A die spring inside a robot's upper arm helps to lift the arm. It sits in a barrel, and this part closes the barrel and sets the preload. Measured from the barrel's mouth:

- internal thread M52 x 1.5, 32 mm long from the mouth;
- the relaxed spring, 50 mm nominal diameter, ends 6 mm inside the mouth while the barrel is off the shoulder joint;
- once fitted, the face on the spring must lie 28.5 mm inside;
- spring rate 153 N/mm; the force varies between 3.6 and 6.5 kN as the arm swings;
- the fitter reaches it only straight through the mouth, with a hand tool, and must not need a press;
- nothing may stand out of the barrel.

The space is closed and greased. Quantity: 80 a year.

The thread itself can do the pressing. The plug catches about 5 mm of thread before it touches the spring, then compresses it by some 22 mm in 15 turns. No press is needed, and with the barrel off the shoulder joint the spring is never loose under load.

On the joint that isn't so. At 6.5 kN the spring is compressed by 42.5 mm, so relaxed it would end 14 mm outside the mouth, and the plug would leave its thread under 2.1 kN. Before the plug is unscrewed, the arm must be set upright and the barrel taken off the joint.

It is a plain threaded disc, turned and parted off from bar. 11SMnPb30 cuts a clean thread fast and is strong enough: 6.5 kN over a thread cylinder of π × 52 × 17 mm is 2.3 MPa. It is blackened, as it lives in grease.

The plug is 18 mm long, so its outer face ends 10.5 mm inside the mouth. A 1 mm chamfer on the spring's side helps the fine thread start. An outside hexagon would add length, so two 6 mm holes, 8 mm deep and 32 mm apart, take a pin wrench.

CAD program (FreeCAD, mm):

```python
"""Spring plug. Its thread starts before it meets the spring, and then gives the preload.

z = 0 is the face on the spring, 28.5 inside the barrel's mouth; z runs out toward the mouth.
"""

import math

import FreeCAD as App
import Part
from FreeCAD import Vector

PLUG_THREAD = 52
PLUG_LENGTH = 18


def polar(r, angle):
    return r * math.cos(math.radians(angle)), r * math.sin(math.radians(angle))


def circle_of(d, count, start=0):
    return [polar(d / 2, start + 360 * k / count) for k in range(count)]


def spring_plug_holes():
    """For a pin wrench."""
    d, depth = 6, 8
    above = 1
    bottom = PLUG_LENGTH - depth
    point = d / 2 * math.tan(math.radians(20))  # the drill's point is drawn
    cutters = []
    for x, y in circle_of(32, 2):
        bore = Part.makeCylinder(d / 2, depth + above, Vector(x, y, bottom))
        tip = Part.makeCone(0, d / 2, point, Vector(x, y, bottom - point))
        cutters.append(bore.fuse(tip))
    return cutters


plug = Part.makeCylinder(PLUG_THREAD / 2, PLUG_LENGTH)
plug = plug.makeChamfer(1, [e for e in plug.Edges if e.CenterOfMass.z < 0.01])
for hole in spring_plug_holes():
    plug = plug.cut(hole)

result = plug
Part.show(result)
```
